The outer plate of a toy's small gearbox supports the free ends of its pins. Coordinates are from the output shaft, depths from the plate's inner face toward the gears: 1 mm gear pins at (-6.74, -6.09) and (-8.03, 0) end at 1.2 and 0.1, with their gears' faces at 4.3 and 2.6; a 1.5 mm pawl pin at (6.4, -5.3) ends 0.95 beyond the face and brings 58 N of the 74 N that a stop 4.6 mm from the shaft passes on at 0.34 N m, as its other end sits in a slender post of the opposite plate, 8 mm away; the pawl lies from 0.6 to 2.4 and needs a fixed rest under its tail at (9, -5.7). The output gear's 5.6 mm journal turns here at 900 rpm, its shoulder at 0.15; two 2.8 mm pillars at (-13.4, -4.6) and (7.3, 4.4) take 1.2 mm screws and reach 0.3 past the face, and a sensor outside, starting 1 mm beyond it, has 1 mm pegs at (±3.6, 3.6) that must float 0.25 mm; a buttress of the frame stands 0.1 mm behind the plate, across the pawl pin's end; 200,000 yearly.

Everything here lies along the gears' axes, so a flat plate moulded in that direction carries it all. Nylon wears well against pins and journal, and 1 mm of thickness fills the space up to the sensor.

Bosses of 2.7 mm reach down to 0.15 mm from each gear and set its end play. Their 1.06 mm holes are blind, which keeps the gear pins in. The pawl's pin carries the real load, so its 1.56 mm hole goes right through the plate and a short 3.3 mm boss, using the full length for bearing. The slender post at the pin's other end gives sideways, so the plates share the 74 N as under a beam: the pawl's middle is 6.5 mm from the opposite plate and this bearing's 8.3 mm, which brings 58 N here. Past the lead-in 1.25 mm of the pin bears, so 58 N presses with 31 MPa, about 70% of moist nylon's yield of some 45 MPa.

A 2 mm peg, 2.5 mm long and centred 1 mm below the tail's underside, forms the pawl's rest. The stop pushes 0.7 mm above the pawl's pivot and the peg stands 2.6 mm beside it, so the peg takes 20 N, 1.5 mm from its root. That bends it with 37 MPa, within moist nylon's yield but with little to spare. The journal runs in a 5.8 mm bore.

The pillars' ends enter recesses 0.3 mm deep, so these locate the plate and the screws only clamp it. The sensor's pegs sit in 1.5 mm holes, which gives the 0.25 mm of float.

The part in CadQuery (millimetres):

```python
"""Gear cover. z = 0 is its inner face, and the gears lie at negative z.

FIRST_X, SECOND_X, PAWL_X and PIN_SEATS count from the opposite plate's inner face, at z = -8.
"""

import cadquery as cq
from math import cos, radians, sin, tan

DRAFT = 0.5
LEAN = tan(radians(DRAFT))
WALL = 0.9
SLIP = 0.06
SEAT_PLAY = 0.2
MODULE = 0.3
MESH_SET = 0.07  # the centres stand closer by half of the play in the bearings
PINION_TEETH, WHEEL_TEETH, STOP_TEETH = 12, 30, 42
MESH_ANGLES = (180, -78, -6)  # shaft to second cluster, second to first, first to motor
CLUSTER_W = 3.2
FIRST_X = 0.5
SECOND_X = 2.2
PLATE_T, GEARBOX_W, END_PLAY = 1, 8, 0.15
PIN_D = 1
PIN_L = 8
PIN_BOSS_D = 2.7
PAWL_PIN_D, PAWL_BOSS_D = 1.5, 3.3
PIN_SEATS = (-1.2, -0.1, 0.95)  # far ends of the pins of first cluster, second cluster and pawl, in the opposite plate
STOP_HUB_D = 5.6
PAWL_AT = (6.4, -5.3)
PAWL_X = 5.6
PAWL_W = 1.8
PAWL_BOTTOM = -5.7
PAWL_PEG_D = 2
PAWL_PEG_AT = (9, PAWL_BOTTOM - PAWL_PEG_D / 2)
PILLARS, PILLAR_D, SPIGOT = ((-13.4, -4.6), (7.3, 4.4)), 3, 0.3
POT_PEGS = ((-3.6, 3.6), (3.6, 3.6))
POT_PEG_D, POT_FLOAT = 1, 0.25  # its case floats further than the shaft can move in any seat
CLEAR_D = 1.4


def polar(r, angle, centre=(0, 0)):
    return centre[0] + r * cos(radians(angle)), centre[1] + r * sin(radians(angle))


SECOND_AT = polar(MODULE * (PINION_TEETH + STOP_TEETH) / 2 - MESH_SET, MESH_ANGLES[0])
FIRST_AT = polar(MODULE * (PINION_TEETH + WHEEL_TEETH) / 2 - MESH_SET, MESH_ANGLES[1], SECOND_AT)
PINS = (FIRST_AT, SECOND_AT)


def turned(profile, at=(0, 0)):
    """A profile of (radius, height) revolved about the upright axis through a point."""
    body = cq.Workplane("XZ").polyline(profile).close().revolve(360, (0, 0, 0), (0, 1, 0))
    return body.translate((at[0], at[1], 0))


def post(d, z0, z1, at):
    """A drafted post that stands on z0 and is d across at z1."""
    root = d / 2 + abs(z1 - z0) * LEAN
    return turned([(0, z0), (root, z0), (d / 2, z1), (0, z1)], at)


def pin_hole(d, mouth, floor, at):
    """A blind hole with its lead-in."""
    lead = 0.15
    return turned([(0, mouth), (d / 2 + lead, mouth), (d / 2, mouth + lead), (d / 2, floor), (0, floor)], at)


def bore(d, z0, z1, lead=0.15, at=(0, 0)):
    """A hole with a lead-in at both ends."""
    return turned([(0, z0), (d / 2 + lead, z0), (d / 2, z0 + lead), (d / 2, z1 - lead), (d / 2 + lead, z1), (0, z1)], at)


def gearbox_plate(*corners):
    """The plate, round the given corners."""
    return cq.Workplane("XY").polyline(corners).close().offset2D(PILLAR_D / 2 + 0.1).extrude(PLATE_T)


cover = gearbox_plate(PILLARS[0], FIRST_AT, PAWL_PEG_AT, PILLARS[1], POT_PEGS[0], SECOND_AT)
cover = cover.union(cq.Workplane("XY").pushPoints(PILLARS).circle(PILLAR_D / 2 + WALL - 0.1).extrude(PLATE_T))

for at, seat, start in zip(PINS, PIN_SEATS, (FIRST_X, SECOND_X)):  # blind holes, which keep the pins in
    mouth = start + CLUSTER_W + END_PLAY - GEARBOX_W
    cover = cover.union(post(PIN_BOSS_D, 0, mouth, at))
    cover = cover.cut(pin_hole(PIN_D + SLIP, mouth, seat + PIN_L + 0.12 - GEARBOX_W, at))

# the pawl's pin bears right through it, and a buttress of the frame keeps it in
mouth = PAWL_X + PAWL_W + END_PLAY - GEARBOX_W
cover = cover.union(post(PAWL_BOSS_D, 0, mouth, PAWL_AT))
cover = cover.cut(pin_hole(PAWL_PIN_D + SLIP, mouth, PLATE_T, PAWL_AT))
cover = cover.union(post(PAWL_PEG_D - 0.02, 0, PAWL_X - GEARBOX_W - 0.1, PAWL_PEG_AT))

for at in PILLARS:  # the pillars' ends locate it
    cover = cover.cut(
        turned(
            [(0, 0), (PILLAR_D / 2, 0), (PILLAR_D / 2 - 0.07, SPIGOT), (CLEAR_D / 2, SPIGOT), (CLEAR_D / 2, PLATE_T), (0, PLATE_T)],
            at,
        )
    )
for at in POT_PEGS:
    cover = cover.cut(bore(POT_PEG_D + 2 * POT_FLOAT, 0, PLATE_T, 0.1, at))
cover = cover.cut(bore(STOP_HUB_D + SEAT_PLAY, 0, PLATE_T))

result = cover
```
